Anyone must be able to stop a robotic mower by slapping its top. Design the moving button, 30,000 a year. Measure from the middle of its pocket's floor, x forward, y across, z up.

The pocket is 41 × 77.5 mm with 9 mm corners, and the surface round it lies at z 19.5. Two springs, 6.5 mm across, stand on pegs at y ±9 and need 27.5 mm of length at rest. Two keepers, 10 mm wide, reach in from the pocket's ends to y ±36.6 with their undersides at z 9. They must stop the button's rise at rest. It travels 6 mm down to the floor. Two sensors under the floor, at x 0 and y ±23, respond to magnets of 8 × 3 mm, one for each of two separate channels. Each trips once its magnet has come down 3.9 mm; a press at one end only must still trip one. Sun, rain, gloves and fists.

A fist lands anywhere, so the cap is large, 40 × 72 mm, and stands 10.5 mm above its surroundings. Even fully pressed it stays 4.5 mm proud. It is a hollow ASA moulding in red, with walls of about 2.2 mm.

At rest its lower edge is at z 6. A foot at each end, 12 mm wide and 3 mm high, then lies under its keeper at z 9. Pressed, the whole lower edge meets the pocket's floor, as do the magnets' posts, so a hard blow doesn't go into the springs.

Two pegs under the roof, 4.4 mm across, centre the springs. The roof's underside at z 27.5 gives them their length.

The magnets are bonded into posts at y ±23, outside the springs. Each is right over its sensor. If the button rocks down at one end, it turns about the far foot, 61.5 mm from the magnet and 77 mm from the end that drops. The magnet then comes down 6 × 61.5 / 77 = 4.8 mm, and its sensor trips at 3.9. Each post is cored above the magnet, to lessen the sink marks in the roof. It doesn't prevent them: the posts' walls are still 2.4 mm thick where they meet the 2.5 mm roof, and the springs' pegs are solid, 4.7 mm at the root. Before the mould is made, the pegs must be cored too, 2.2 mm across from tip to roof, which leaves them walls of about 1.2 mm. The top needs a grained finish to hide the faint rings over the posts.

CAD program (FreeCAD, mm):

```python
"""Stop button, at rest. Heights here are from the ground: the pocket's floor, the brief's z 0, is at z 211."""

from math import radians, tan
import FreeCAD as App
import Part
from FreeCAD import Vector

WALL = 2.5
DRAFT = 1
GLUE = 0.15  # by how much a seat is over the size of what is bonded
STOP_TOP = 241
STOP_Z = 217
STOP_SPRINGS = (-9, 9)
STOP_MAGNETS = (-23, 23)
STOP_MAGNET = 8


def contour(x, y, radius=0, z=0, inset=0):
    """A closed line at height z round an oblong of half sizes x and y, moved inward by inset."""
    x, y = x - inset, y - inset
    if not radius:
        return Part.makePolygon([Vector(x, y, z), Vector(-x, y, z), Vector(-x, -y, z), Vector(x, -y, z), Vector(x, y, z)])
    radius -= inset
    cx, cy = x - radius, y - radius
    up = Vector(0, 0, 1)
    return Part.Wire([
        Part.makeCircle(radius, Vector(cx, cy, z), up, 0, 90),
        Part.makeLine(Vector(cx, y, z), Vector(-cx, y, z)),
        Part.makeCircle(radius, Vector(-cx, cy, z), up, 90, 180),
        Part.makeLine(Vector(-x, cy, z), Vector(-x, -cy, z)),
        Part.makeCircle(radius, Vector(-cx, -cy, z), up, 180, 270),
        Part.makeLine(Vector(-cx, -y, z), Vector(cx, -y, z)),
        Part.makeCircle(radius, Vector(cx, -cy, z), up, 270, 360),
        Part.makeLine(Vector(x, -cy, z), Vector(x, cy, z)),
    ])


def drafted(plan, *levels):
    """A plan raised through levels (height, inset)."""
    return Part.makeLoft([contour(*plan, z=z, inset=inset) for z, inset in levels], True, True)


def post(d, y, tip, root, draft=DRAFT):
    """A boss, or a cored hole to cut: d across at its tip, wider toward its root."""
    height = abs(root - tip)
    along = Vector(0, 0, 1 if root > tip else -1)
    return Part.makeCone(d / 2, d / 2 + height * tan(radians(draft)), height, Vector(0, y, tip), along)


plan, roof = (20, 36, 10), STOP_TOP - WALL
button = drafted(plan, (STOP_Z, -0.1), (STOP_TOP - 4, 0.4), (STOP_TOP, 3))
button = button.cut(drafted(plan, (STOP_Z - 1, 2.1), (STOP_TOP - 4.8, 2.6), (roof, 4)))

foot = drafted((6, 1.8), (STOP_Z, 0), (STOP_Z + 3, 0.05))
added = [foot.translated(Vector(0, y, 0)) for y in (36.7, -36.7)]  # feet under the keepers
added += [post(4.4, y, roof - 8, roof + 0.5) for y in STOP_SPRINGS]
holes = []
for y in STOP_MAGNETS:
    added.append(post(STOP_MAGNET + 2.8, y, STOP_Z, roof + 0.5, draft=0.6))
    holes.append(Part.makeCylinder((STOP_MAGNET + GLUE) / 2, 4, Vector(0, y, STOP_Z - 1)))
    holes.append(post(STOP_MAGNET - 1.6, y, roof, STOP_Z + 2.5, draft=0.6))

button = button.multiFuse(added).removeSplitter()
for hole in holes:
    button = button.cut(hole)

result = button.removeSplitter()
Part.show(result)
```
